Five pink robots a year carry a pale raised stripe on the left front shoulder of the base, the uppermost of three. At 374 mm above the floor the painted plastic shell is round, with a radius of 242.8 about the robot's vertical axis, and it leans inward by about 28° from the vertical. The stripe has the band between heights 365 and 383 to itself, from 30° to 90° round from straight ahead; it carries no load, but it is wiped daily and brushed by passing coats.

This is decoration on a cone-like surface, so fit matters more than strength. A strip cut from flat sheet would have to bend along its length and lean at the same time. Printed resin takes the shell's shape directly, needs no tool for five pieces, and is painted in its own colour before bonding, which saves masking the shell.

The stripe runs from 39° to 76°, an arc of about 157 mm, and is 12 mm wide along the slope. That takes up heights from 369 to 379, so a strip of pink stays visible above and below.

It is 2.6 mm thick, enough to read as a raised line from across a room. Its back follows the shell with a 0.1 mm gap for the adhesive, over the whole area, so no edge lifts off the shell. All the outer edges, with the short ones at the four corners, are rounded to a radius of 1 mm. Left sharp, the lower one would be a lip of about 62° that stands 2.7 mm proud of the shell, and it would catch a cloth or a coat.

CAD program (FreeCAD, mm):

```python
"""Top stripe left."""

import math
import FreeCAD as App
import Part
from FreeCAD import Vector

BOND = 0.2  # twice the glue gap behind the stripe
COWL_Z = 173
COWL_TOP = 392
COLLAR_R = 238
COWL_EDGE_R = 8
COWL_ROWS = [(160, 279, 365, 296), (200, 278, 360, 294), (240, 276, 349, 290), (283, 271, 329, 281), (310, 265, 307, 273),
             (340, 257, 275, 261), (365, 247, 249, 248), (392, 233, 232, 232)]  # height; radius at the side, front and back
COWL_NOSE = [(0, 1), (8, 1.02), (15, 1.02), (28, 0.68), (46, 0.33), (68, 0.09), (90, 0), (180, 0)]  # angle, share of the front's swell
HOOD = [(160, 15, 0), (215, 16, 0), (240, 17.5, 2.6), (262, 20, 3), (287, 27, 3), (307, 39, 3), (327, 55, 2.8), (345, 72, 2.2), (372, 90, 0), (392, 95, 0)]  # height, angle, step
TONGUE = [(160, 5, 3), (220, 6.2, 3), (260, 9.2, 3), (290, 13, 3), (312, 17.5, 2.6), (340, 24, 0), (392, 30, 0)]
CREASE_W = 8
STRIPES = [(374, 39, 76), (358, 33, 66), (342, 28, 47)]  # height, first and last angle
STRIPE_W, STRIPE_T = 12, 2.5
STRIPE_EDGE_R = 1  # on all edges but the back's, so that cloths and coats slide over


def sin(a): return math.sin(math.radians(a))


def cos(a): return math.cos(math.radians(a))


def value_at(rows, x, column=1):
    """A table's column at x, on a smooth curve through its rows that never overshoots them."""
    xs, ys = [r[0] for r in rows], [r[column] for r in rows]
    rates = [(q - p) / (b - a) for a, b, p, q in zip(xs, xs[1:], ys, ys[1:])]
    slopes = [rates[0], *(2 * p * q / (p + q) if p * q > 0 else 0 for p, q in zip(rates, rates[1:])), rates[-1]]
    k = min(max(sum(a <= x for a in xs) - 1, 0), len(xs) - 2)
    h = xs[k + 1] - xs[k]
    t = (x - xs[k]) / h
    return (1 + 2 * t) * (1 - t) ** 2 * ys[k] + t * (1 - t) ** 2 * h * slopes[k] + t * t * (3 - 2 * t) * ys[k + 1] + t * t * (t - 1) * h * slopes[k + 1]


def steps(a, b, count):
    return [a + (b - a) * k / count for k in range(count + 1)]


def around(r, angle, z):
    """A point at an angle from straight ahead (-y), toward +x."""
    return Vector(r * sin(angle), -r * cos(angle), z)


def inside(radius, angle, z, depth):
    """The radius of a surface that lies depth under radius(angle, z), measured square to it."""
    r = radius(angle, z)
    across = (radius(angle + 0.5, z) - radius(angle - 0.5, z)) / math.radians(r)
    return r - depth * math.sqrt(1 + across ** 2 + (radius(angle, z + 0.5) - radius(angle, z - 0.5)) ** 2)


def curve(points):
    spline = Part.BSplineCurve()
    spline.interpolate(Points=points, Parameters=[float(k) for k in range(len(points))])
    return spline.toShape()


def loft(wires):
    return Part.makeLoft(wires, True, False, False, 8)


def patch_on(radius, rows, near, far):
    """A skin that follows a shell, from near to far under its outside; rows are (height, first angle, last angle)."""
    wires = []
    for z, a0, a1 in rows:
        lines = [[around(inside(radius, a, z, depth), a, z) for a in steps(a0, a1, 12)] for depth in (near, far)]
        wires.append(Part.Wire([
            curve(lines[0]),
            Part.LineSegment(lines[0][-1], lines[1][-1]).toShape(),
            curve(lines[1][::-1]),
            Part.LineSegment(lines[1][0], lines[0][0]).toShape(),
        ]))
    return loft(wires)


def cowl_radius(angle, z):
    """The cowl's cheeks, without the two raised layers of its front."""
    a = abs((angle + 180) % 360 - 180)
    side, ahead, back = (value_at(COWL_ROWS, z, k) for k in (1, 2, 3))
    return side + (ahead - side) * value_at(COWL_NOSE, a) + (back - side) * min(cos(a), 0) ** 2


def hood_radius(angle, z):
    return cowl_radius(angle, z) + value_at(HOOD, z, 2)


def crease(rows, z):
    """The angles between which a raised layer blends down."""
    ramp = math.hypot(math.degrees(CREASE_W / cowl_radius(value_at(rows, z), z)), CREASE_W * 0.85 * (value_at(rows, z + 0.5) - value_at(rows, z - 0.5)))
    return value_at(rows, z) - ramp / 3, value_at(rows, z) + 2 * ramp / 3


def cowl_point(angle, z, depth=0):
    """On the cowl with its two raised layers, or depth under it."""
    if depth:
        normal = (cowl_point(angle + 0.01, z) - cowl_point(angle - 0.01, z)).cross(cowl_point(angle, z + 0.05) - cowl_point(angle, z - 0.05))
        return cowl_point(angle, z) - normal * (depth / normal.Length)
    r = cowl_radius(angle, z)
    for rows in (HOOD, TONGUE):
        start, end = crease(rows, z)
        r += value_at(rows, z, 2) * (1 + cos(180 * min(max((abs((angle + 180) % 360 - 180) - start) / (end - start), 0), 1))) / 2
    return around(r, angle, z)


def cowl_section(z, depth, level):
    """Round the cowl: tongue, hood and cheeks, with a blend at each crease; level: flat, for an end of the loft."""
    half = [*crease(TONGUE, z), *crease(HOOD, z)]
    angles = [-half[0], *half, *(360 - a for a in half[::-1])]
    lines = [[cowl_point(a, z, depth) for a in steps(a0, a1, count)] for a0, a1, count in zip(angles, angles[1:], (6, 5, 8, 5, 36, 5, 8, 5))]
    return Part.Wire([curve([Vector(p.x, p.y, z - level * depth) if level else p for p in line]) for line in lines])


def cowl_form(depth):
    """The cowl with its round collar, as a solid, depth under its outside."""
    knee = COWL_TOP - COWL_EDGE_R
    top = COWL_TOP - depth
    profile = Part.makePolygon([
        Vector(0, 0, knee - 20),
        Vector(COLLAR_R + 1 - depth, 0, knee - 20),
        Vector(COLLAR_R - depth, 0, top),
        Vector(0, 0, top),
        Vector(0, 0, knee - 20),
    ])
    collar = Part.Face(profile).revolve(Vector(0, 0, 0), Vector(0, 0, 1), 360)
    rim = [e for e in collar.Edges if isinstance(e.Curve, Part.Circle) and abs(e.CenterOfMass.z - top) < 0.01]
    collar = collar.makeFillet(COWL_EDGE_R - depth, rim)
    heights = steps(COWL_Z - 3, knee - 0.5, 16)
    return collar.fuse(loft([cowl_section(z, depth, 0.4 * (z in (heights[0], heights[-1]))) for z in heights]))


row = 0

z, first, last = STRIPES[row]
rise = STRIPE_W / math.hypot(1, hood_radius(first + 10, z + 0.5) - hood_radius(first + 10, z - 0.5))
stripe = patch_on(hood_radius, [(h, first, last) for h in steps(z - rise / 2, z + rise / 2, 3)], -BOND - STRIPE_T, 1)
back = sorted(stripe.Faces, key=lambda f: f.Area)[-2].Edges  # the outside is the largest face, and the back comes next
stripe = stripe.makeFillet(STRIPE_EDGE_R, [e for e in stripe.Edges if not any(e.isSame(b) for b in back)])

result = stripe.cut(cowl_form(-BOND / 2))
Part.show(result)
```
